Two single-acting cylinders lift a stacker's mast, and this is the rod that does the pushing. Its foot stands on the shoulder of a loose piston; its top bears under the mast's head plate. Between those two faces there are 1550 mm.

The gland is bored 35.08 mm and holds a 35 mm rod seal and a wiper; the seal's lip stands 0.35 mm into the rod's path. The piston has a 17.97 mm spigot, 5 mm long, and must sit true to the rod. It is held by an M12 screw that enters 30 mm. At the top an M12 screw enters 20 mm through the head plate.

Oil pressure peaks at 20 MPa. Stroke is 1422 mm at 70 mm/s, indoors, with dust. We make 200 rods a year, and our lathe takes no more than a metre.

Peak force is 20 MPa × 962 mm² = 19.2 kN. As a pinned strut 1550 mm long, a 35 mm steel rod buckles at about 63 kN, a factor of 3.3, so a solid rod of the seal's size is enough.

Hardened, chromed rod is sold ready for seals. It is sawn 1 mm over length, and both ends are ground square, to 1550 mm: a saw leaves them a few tenths out of square, and the screws would then pull the piston askew at the foot and bend the rod at the head plate. The running surface is left alone. The foot is reamed to 18 mm, 6.5 mm deep, so that the piston's spigot centres there and the thread only has to pull. Thread depths are 34 mm at the foot and 24 mm at the top, a few millimetres more than the screws enter.

The gland goes on over the top end, so the seal needs a lead-in. The rod is too long for the lathe, and its skin is hard, so the lead-in is ground. It is kept short: 0.5 mm a side over 3 mm, which is 0.15 mm more than the lip stands in.

The model, in build123d:

```python
"""Plunger. The gland's seals, oiled, ride up the ground lead-in at its top; the reamed seat in its foot centres the piston."""

import functools
from build123d import *

PITCH = {3: 0.5, 4: 0.7, 5: 0.8, 6: 1, 8: 1.25, 10: 1.5, 12: 1.75, 16: 2, 20: 2.5}  # ISO 261 coarse
FORK_LIFT = 2844
STROKE = FORK_LIFT / 2
INNER_Z = (88, 1906)
PLUNGER_D = 35
COLLAR_Z = (1761, 1813)
COLLAR_LAND = 14
LEAD_IN = 3
PLUNGER_LEAD = 0.5  # a side, 0.15 more than the seal's lip stands in; too long for the lathe, the rod is ground there
PISTON_BOSS = 3
PISTON_SPIGOT = (18, 5)
PLUNGER_THREAD = (34, 24)


def facing(at, way):
    """A place whose z points along way."""
    return Plane(origin=at, z_dir=way).location


def revolved(profile, chamfers=()):
    """A body of revolution about z from its half section (r, z); chamfers: (r, z, size) at its corners."""
    with BuildPart() as part:
        with BuildSketch(Plane.XZ) as section:
            with BuildLine():
                Polyline(*profile, close=True)
            make_face()
            for r, z, size in chamfers:
                chamfer(section.vertices().sort_by_distance((r, z, 0))[0], size)
        revolve(axis=Axis.Z)
    return part.part


@functools.cache
def tapped(d, depth):
    """A blind thread down from z = 0, with its tap drill's run-out and point."""
    core, floor = (d - PITCH[d]) / 2, -depth - 2 * PITCH[d]
    return revolved([(0, 0), (d / 2, 0), (d / 2, -depth), (core, -depth), (core, floor), (0, floor - 0.6 * core)])


def cut(shape, places=(Location(),)):
    """Takes shape out of the part at hand, at each place."""
    add([place * shape for place in places], mode=Mode.SUBTRACT)


GLAND_Z = (COLLAR_Z[0] + COLLAR_LAND, COLLAR_Z[1] + 8)
PISTON_Z = GLAND_Z[0] - STROKE
PLUNGER_Z = (PISTON_Z + PISTON_BOSS, INNER_Z[1])
PLUNGER_L = PLUNGER_Z[1] - PLUNGER_Z[0]
PLUNGER_FLANK = [(PLUNGER_D / 2, PLUNGER_L - LEAD_IN), (PLUNGER_D / 2 - PLUNGER_LEAD, PLUNGER_L)]

seat, depth = PISTON_SPIGOT[0] / 2, PISTON_SPIGOT[1] + 1.5
with BuildPart() as plunger:
    add(revolved([(0, depth + 0.6 * seat), (seat, depth), (seat, 0), (PLUNGER_D / 2, 0), *PLUNGER_FLANK, (0, PLUNGER_L)]))
    for place, thread in zip((facing((0, 0, 0), (0, 0, -1)), Pos(0, 0, PLUNGER_L)), PLUNGER_THREAD):
        cut(tapped(12, thread), [place])

result = plunger.part
```
